- We need 3,000 a year of the floor and both side walls of a bench pump's lower box, one set per pump. They go on last, from below.
- Datum: the bench under the pump's centre; x across, y to the rear, z up.
- Casing above: its side edges, at z 145, span x ±58.75 to ±62.25. Four 2.5 mm pins hang 4 mm below them at x ±56.5, y ±80.5.
- End panels: 115 mm wide, outer faces at y ±144. Their feet rest on the floor at z 16, with M4 nuts at x ±43, y ±135.5.
- Motor: y −70 to 70; its mounting feet reach x ±56.5.
- Four rubber feet, 15 mm high, with M4 studs fitted from below. They carry the pump's 100 N.
- A rear fan draws 6 L/s; the front panel's slots give only 1,340 mm².
- It is wiped clean, in rooms at 0 to 40 °C. No opening may pass a 12 mm finger.

Floor and walls are one U of 1 mm stainless 304, so no seam runs along the two long bottom edges. Laser and press brake suit 3,000 a year without a dedicated die, and the bare steel wipes clean.

- **Top edges:** each wall turns in 5.5 mm under the casing's edge and bears part of its weight. That leaves 116 mm between them, enough to pass the 115 mm panels.
- **Ears:** four tabs with 3.5 mm holes slip over the casing's pins. Without them the tops of the walls could spring outward, and there are no screws up there.
- **End edges:** they turn in flush with the panels and leave a 0.5 mm gap. Reliefs of 2.5 mm keep the bends apart at the corners.
- **Floor slots:** the front slots alone would take 6 L/s at 4.5 m/s. Another 22 slots of 4 × 45 mm add 3,885 mm² and bring it to 1.1 m/s. They lie toward the front, so the air passes along the motor.
- **Feet:** their clinch-nut holes sit 17.5 mm inside the walls, so the weight that comes down them bends the floor over a short lever.

The part in CadQuery (millimetres):

```python
"""Side cover."""

import cadquery as cq


def four(x, y):
    return [(x, y), (-x, y), (-x, -y), (x, -y)]


LENGTH, WIDTH, BOX_BOTTOM, BOX_TOP = 288, 127, 15, 145
SHEET, BEND_R, RETURN, CORNER_RELIEF, CORNER_GAP = 1, 1, 5.5, 2.5, 0.5
FEET = four(45, 115)
FLOOR_SCREWS = four(43, 135.5)
PANEL_HOLE = 6
CLINCH_HOLE = 5.4  # M4 self-clinching nut
VENT_W = 4
VENT_PITCH = 7
VENT_BAR = 4
FLOOR_VENTS = 11
FLOOR_VENT_L = 45
FLOOR_VENT_Y = -59
HEAD_Y = 80.5
EARS = four(57, HEAD_Y)
EAR_L, EAR_W, EAR_R = 8, 12, 2
EAR_HOLE = 3.5


def level(z):
    return cq.Workplane("XY", origin=(0, 0, z))


def holes(z, points, d, depth):
    return level(z).pushPoints(points).circle(d / 2).extrude(-depth)


def folded(bottom, top, axis):
    """A bent sheet closed around the axis, as large as the cover."""
    return (
        level(bottom)
        .box(WIDTH, LENGTH, top - bottom, centered=(True, True, False))
        .edges(axis)
        .fillet(BEND_R + SHEET)
        .faces(axis)
        .shell(-SHEET)
    )


def floor_vents():
    return (
        cq.Workplane("XY", origin=(0, FLOOR_VENT_Y, BOX_BOTTOM))
        .rarray(VENT_PITCH, FLOOR_VENT_L + VENT_BAR, FLOOR_VENTS, 2)
        .slot2D(FLOOR_VENT_L, VENT_W, 90)
        .extrude(SHEET)
    )


lip, inner = WIDTH / 2 - RETURN, LENGTH / 2 - CORNER_RELIEF
corners = four(WIDTH / 2, LENGTH / 2)
relief = 2 * CORNER_RELIEF

returns = (
    folded(BOX_BOTTOM + SHEET + CORNER_GAP, BOX_TOP - SHEET - CORNER_GAP, "|Z")
    .cut(level(0).rect(2 * lip, LENGTH).extrude(BOX_TOP))
    .cut(level(0).rect(WIDTH, 2 * inner).extrude(BOX_TOP))
)
for z in (BOX_BOTTOM, BOX_TOP):
    returns = returns.cut(level(z).pushPoints(corners).box(relief, relief, relief))

ears = (
    level(BOX_TOP)
    .pushPoints(EARS)
    .rect(EAR_L, EAR_W)
    .extrude(-SHEET)
    .edges("|Z")
    .fillet(EAR_R)
)

cover = (
    folded(BOX_BOTTOM, BOX_TOP, "|Y")
    .cut(level(BOX_TOP).rect(2 * lip, LENGTH).extrude(-SHEET))
    .cut(level(0).pushPoints(corners).rect(relief, relief).extrude(BOX_TOP))
    .union(returns)
    .union(ears)
    .cut(holes(BOX_TOP, EARS, EAR_HOLE, SHEET))
    .cut(floor_vents())
    .cut(holes(BOX_BOTTOM + SHEET, FEET, CLINCH_HOLE, SHEET))
    .cut(holes(BOX_BOTTOM + SHEET, FLOOR_SCREWS, PANEL_HOLE, SHEET))
)

result = cover
```
